Design the short spacer that hangs a cable-chain bracket under a shelf beam. The gap is 42 mm, from the flat top of the bracket to the flat underside of the beam. The beam is a 25 mm square slotted profile. Both neighbours have a 6.6 mm hole for an M6 screw, on one common vertical line, and both screws come from outside the gap.

The bracket with its share of chain pulls down with 30 N. The chain also drags sideways with up to 30 N, 71 mm below the bracket's top. The shelf travels slowly, indoors. Ten a year, one per machine.

The beam above is already 25 mm slotted profile, so an offcut of the same 6063 extrusion makes the post. It is sawn to 42 mm, and its faces line up with the beam's.

The profile's 5 mm centre bore is the right core for M6. Each end is threaded 16 mm deep, which leaves 10 mm of plain bore between the two screws.

The sideways drag decides the width. At the upper joint its lever is 71 + 42 = 113 mm, so 30 N gives 3.4 N m. The post heels over half its width, 12.5 mm, and the screw takes about 270 N more, which is little for M6. The ends must be sawn square, because they alone set the bracket upright.

The part in FreeCAD (millimetres):

```python
"""Front post."""

import FreeCAD as App
import Part
from FreeCAD import Vector

LINK_W = 100
CROSS_CHAIN_Z = 320
HANGER_TOP = CROSS_CHAIN_Z + LINK_W / 2 + 1
CAP_T = 20
PROFILE = 25
PROFILE_PORT = 5
POST_THREAD = 16
SHELF_Z = 458
FRONT_POST_L = SHELF_Z - PROFILE - HANGER_TOP - CAP_T
UP = Vector(0, 0, 1)
DOWN = Vector(0, 0, -1)


def profile_section():
    """25 mm square profile with a T-slot for M6 in each side."""
    h, lip = PROFILE / 2, 3.4
    side = [(h, -h), (h, -lip), (h - 2, -lip), (h - 2, -6.5), (h - 4, -6.5), (5, -lip), (5, lip), (h - 4, 6.5), (h - 2, 6.5), (h - 2, lip), (h, lip)]
    return [Vector(x * c - y * s, x * s + y * c, 0) for c, s in ((1, 0), (0, 1), (-1, 0), (0, -1)) for x, y in side]


points = profile_section()
post = Part.Face(Part.makePolygon(points + points[:1])).extrude(UP * FRONT_POST_L)
post = post.cut(Part.makeCylinder(PROFILE_PORT / 2, FRONT_POST_L))
post = post.cut(Part.makeCylinder(6 / 2, POST_THREAD, Vector(0, 0, 0), UP))
post = post.cut(Part.makeCylinder(6 / 2, POST_THREAD, Vector(0, 0, FRONT_POST_L), DOWN))

result = post
Part.show(result)
```
